The little finger steadies a groomer's shears on a rest that stands out from the finger ring. The ring offers a flat seat 4.4 mm across with an M2.5 × 0.35 hole tapped through its wall, 2.9 mm deep; a soft lining covers the hole's far end, so nothing may stand out there. A nitrile O-ring of 3 mm bore and 1 mm cord goes between rest and seat, to keep the rest from working loose. A finger up to 14 mm wide must lie on it comfortably and may push sideways with 30 N at the far end. It sees wet hands, shampoo and disinfectant. Two go into each pair, which makes 6,000 a year.

A sideways push on a slim screwed part is worst at the thread. So a 3 mm collar tightens metal to metal on the seat and takes the bending, while the stud only pulls. There, 30 N × 15.6 mm gives 180 MPa; the stud's 2 mm undercut alone would see 600 MPa.

The collar is 0.75 mm high, so that the flange above it can squeeze the 1 mm O-ring by a quarter. The flange is 5 mm across, as wide as the O-ring, with a blunt rim 0.2 mm thick. Its edge lies 0.5 mm outside the middle of the cord, which when squeezed bears about 0.3 mm to each side. A sharp 4 mm flange would end over the middle of the cord, pinch only the inner half, and might cut the cord or drive it outward as the rest is screwed home. The ring's seat needs the same 5 mm: at 4.4 mm its edge lies only 0.2 mm outside the middle of the cord, and so bites it from below. The ring's designer is asked to widen it to 5 mm, for which the ring, 5.6 mm thick, has room. The stud is 2.9 mm long and ends flush with the ring's opening.

The body is 16.4 mm long. One smooth arc narrows it to a 2.5 mm waist and widens it to 4.8 mm at the domed end, which keeps the finger from sliding off. The waist carries about 190 MPa. It is turned from 420 stainless bar in one chucking, stud first, and coated.

The model, in OpenSCAD:

```openscad
// Finger rest. The collar's face is at z = 0.

$fn = 96;

STUD_D = 2.5;
STUD_L = 2.9;
REST_L = 16.4;
REST_ROOT_D = 3.4;
REST_WAIST_D = 2.5;
REST_WAIST_AT = 5.9;
REST_END_D = 5;
REST_DOME = 0.8;
REST_RIM_R = 0.6;
O_RING_BORE = 3;
// the collar in the O-ring tightens on the ring's seat, and the flange, as wide as the O-ring, squeezes it
COLLAR_L = 0.75;
FLANGE_D = 5;
FLANGE_T = 0.4;
FLANGE_RIM_T = 0.2;
// the groove in which the stud's fine thread ends
UNDERCUT_W = 1;
UNDERCUT_DEPTH = 0.25;
ARC_STEPS = 32;

// The centre of the circle through three points.
function arc_centre(p, q, r) =
    let (a = p - q, b = r - q, a2 = a * a, b2 = b * b, d = 2 * (a.x * b.y - a.y * b.x))
    q + [b.y * a2 - a.y * b2, a.x * b2 - b.x * a2] / d;

function polar(centre, radius, angle) = centre + radius * [cos(angle), sin(angle)];

// The points of an arc, without its first.
function arc(centre, radius, start, end) = [
    for (i = [1 : ARC_STEPS])
        polar(centre, radius, (start * (ARC_STEPS - i) + end * i) / ARC_STEPS)
];

stud = STUD_D / 2;
relief = STUD_D / 2 - UNDERCUT_DEPTH;
collar = O_RING_BORE / 2;
flange = FLANGE_D / 2;
root = [REST_ROOT_D / 2, COLLAR_L + FLANGE_T];
rim = [REST_END_D / 2, REST_L - REST_DOME];
waist = [REST_WAIST_D / 2, REST_WAIST_AT];

// the arcs of waist and dome
waist_c = arc_centre(root, waist, rim);
waist_r = norm(waist - waist_c);
dome_r = (rim.x * rim.x + REST_DOME * REST_DOME) / (2 * REST_DOME);
dome_c = [0, REST_L - dome_r];

// the rim's rounding touches both arcs
to_dome = dome_r - REST_RIM_R;
to_waist = waist_r + REST_RIM_R;
apart = norm(waist_c - dome_c);
dome_angle = atan2(waist_c.y - dome_c.y, waist_c.x - dome_c.x)
    + acos((to_dome * to_dome + apart * apart - to_waist * to_waist) / (2 * to_dome * apart));
rim_c = polar(dome_c, to_dome, dome_angle);
waist_angle = atan2(waist_c.y - rim_c.y, waist_c.x - rim_c.x);
root_angle = atan2(waist_c.y - root.y, waist_c.x - root.x);

rotate_extrude()
    polygon(concat(
        [
            [0, -STUD_L],
            [stud, -STUD_L],
            [stud, -UNDERCUT_W],
            [relief, -UNDERCUT_W],
            [relief, 0],
            [collar, 0],
            [collar, COLLAR_L],
            [flange, COLLAR_L],
            [flange, COLLAR_L + FLANGE_RIM_T],
            root,
        ],
        arc(waist_c, waist_r, 180 + root_angle, 180 + waist_angle),
        arc(rim_c, REST_RIM_R, waist_angle, dome_angle),
        arc(dome_c, dome_r, dome_angle, 90)
    ));
```
